Each scrubbing roller of a pool robot is driven at its outer end by a gear that joins roller and track wheel. Positions run along the axle from the robot's middle, in mm.

- Roller end: flat face at 149, 2.5 thick, with a 12 mm centre hole; three screw pilots on a 15 radius, 120° apart; moulding marks may stand proud opposite a pilot
- Driving gear: 40 teeth, module 1.5, 20°, from 152.3 to 165.7, centre 54.9 away; its teeth thin toward the roller by 0.55°
- Ratio: 40 to 33
- Track wheel: face at 166, with a locating rim 40.7 across and 1.8 deep
- Three 3.5 mm screws pass from wheel to roller
- Fixed axle: 8 mm, not to be touched
- Torque: 5 N m at most

It runs in sandy, chlorinated water. We need 80,000 a year.

Thirty-three teeth give the ratio, on a pitch diameter of 49.5 mm. At 5 N m the tooth force is 200 N; over 13.4 mm of shared width that would bend standard teeth with rounded roots at about 27 MPa. These teeth are weaker: backlash and draft thin them to about 2.6 mm at the root. With sharp corners there, that would make it about 40 MPa, and the corners would raise it by some two thirds, to about 65 MPa, where acetal yields. The tooth roots therefore have 0.5 mm fillets, for which the driving gear's tips leave room, as they stay 0.66 mm clear of the roots. Bending falls to about 33 MPa, which the fillets still raise by some 45%, to about 48 MPa at the highest torque, three quarters of what makes acetal yield. Acetal carries this and runs wet without grease.

It is injection moulded, so the teeth need draft. They thin away from the roller, opposite to the driving gear, and the flanks therefore bear along their whole width.

The tooth rim is only 2.3 to 2.7 mm thick, to cool evenly. Its bore takes the wheel's locating rim. Three posts inside carry the screws' clamping force from wheel to roller.

A spigot enters the roller's centre hole and aligns the two, with an 8.8 mm bore clear of the axle. Three 6 mm holes in the flange clear the roller's moulding mark in any position. The flange itself is 63 mm across.

CAD program (CadQuery, mm):

```python
"""Toothed ring."""

import math
import cadquery as cq

DRAFT = 1
CLEAR = {2.9: 3.4, 3.5: 4.2, 4.2: 5}
CORE_X1 = 149
MODULE = 1.5
RING_TEETH = 33
ROOT_FILLET = 0.5  # the driving gear's tips stay 0.66 clear of the roots
GEAR_X0, GEAR_X1 = 151.5, 166
WHEEL_SCREW_R = 15


def tan(angle):
    return math.tan(math.radians(angle))


def polar(r, angle):
    return r * math.cos(math.radians(angle)), r * math.sin(math.radians(angle))


def peg(d, spot, z0, z1, draft):
    """A round boss or hole, d across at z0, that narrows toward z1 by the draft."""
    height = abs(z1 - z0)
    return cq.Solid.makeCone(d / 2, d / 2 - height * tan(draft), height, cq.Vector(*spot, z0), cq.Vector(0, 0, z1 - z0))


def gear(teeth, z0, z1, module=MODULE, draft=0.55):
    """Involute teeth at 20 degrees with wide backlash for sand and filleted roots; one tooth points along +x. They taper toward z1 for the mould, and mates taper opposite ways, so that their flanks bear all along."""
    pitch, wires = module * teeth / 2, []
    base = pitch * math.cos(math.radians(20))
    for z, thin in ((z0, 0), (z1, abs(z1 - z0) * tan(draft))):
        def half(r):
            angle = math.acos(min(base / r, 1))
            return math.degrees(math.pi / 2 / teeth - (0.06 + thin * 1.1) / pitch + tan(20) - math.radians(20) - math.tan(angle) + angle)

        def point(r, angle):
            return cq.Vector(*polar(r, angle), z)

        root, tip = pitch - 1.25 * module - thin, pitch + module - thin
        foot = root + ROOT_FILLET  # where the flanks begin
        radii = [foot + (tip - foot) * k / 5 for k in range(6)]
        bend = [(root + ROOT_FILLET * u, half(foot) + math.degrees(ROOT_FILLET / foot) * v) for u, v in ((0, 1), (0.293, 0.293), (1, 0))]  # a fillet from root to flank: radius, angle from the tooth's middle
        edges = []
        for a in (360 * k / teeth for k in range(teeth)):
            rise, fall = [point(r, a - half(r)) for r in radii], [point(r, a + half(r)) for r in reversed(radii)]
            before, after = [point(r, a - b) for r, b in bend], [point(r, a + b) for r, b in reversed(bend)]
            edges += [
                cq.Edge.makeThreePointArc(*before),
                cq.Edge.makeSpline(rise),
                cq.Edge.makeLine(rise[-1], fall[0]),
                cq.Edge.makeSpline(fall),
                cq.Edge.makeThreePointArc(*after),
                cq.Edge.makeLine(after[-1], point(root, a + 360 / teeth - bend[0][1])),
            ]
        wires.append(cq.Wire.assembleEdges(edges))
    return cq.Solid.makeLoft(wires, True)


def wheel_screws():
    return [polar(WHEEL_SCREW_R, a) for a in (0, 120, 240)]


part = (
    cq.Workplane("XZ")
    .polyline([(4.4, CORE_X1 - 5), (5.8, CORE_X1 - 5), (5.9, CORE_X1), (31.5, CORE_X1), (31.5, GEAR_X0), (4.4, GEAR_X0)])
    .close()
    .revolve(360, (0, 0, 0), (0, 1, 0))
)
teeth = cq.Workplane(obj=gear(RING_TEETH, GEAR_X0, GEAR_X1)).cut(peg(40.4, (0, 0), GEAR_X0, GEAR_X1 + 1, -DRAFT))
part = part.union(teeth)
for spot in wheel_screws():
    part = part.union(peg(7.6, spot, GEAR_X0, GEAR_X1, 0.55))
    part = part.cut(peg(CLEAR[3.5], spot, GEAR_X1 + 1, CORE_X1 - 1, 0.55))

# clear the roller's moulding mark
marks = (
    cq.Workplane("XY", origin=(0, 0, CORE_X1 - 1))
    .pushPoints([(-x, -y) for x, y in wheel_screws()])
    .circle(6 / 2)
    .extrude(GEAR_X0 - CORE_X1 + 2)
)

result = part.cut(marks)
```
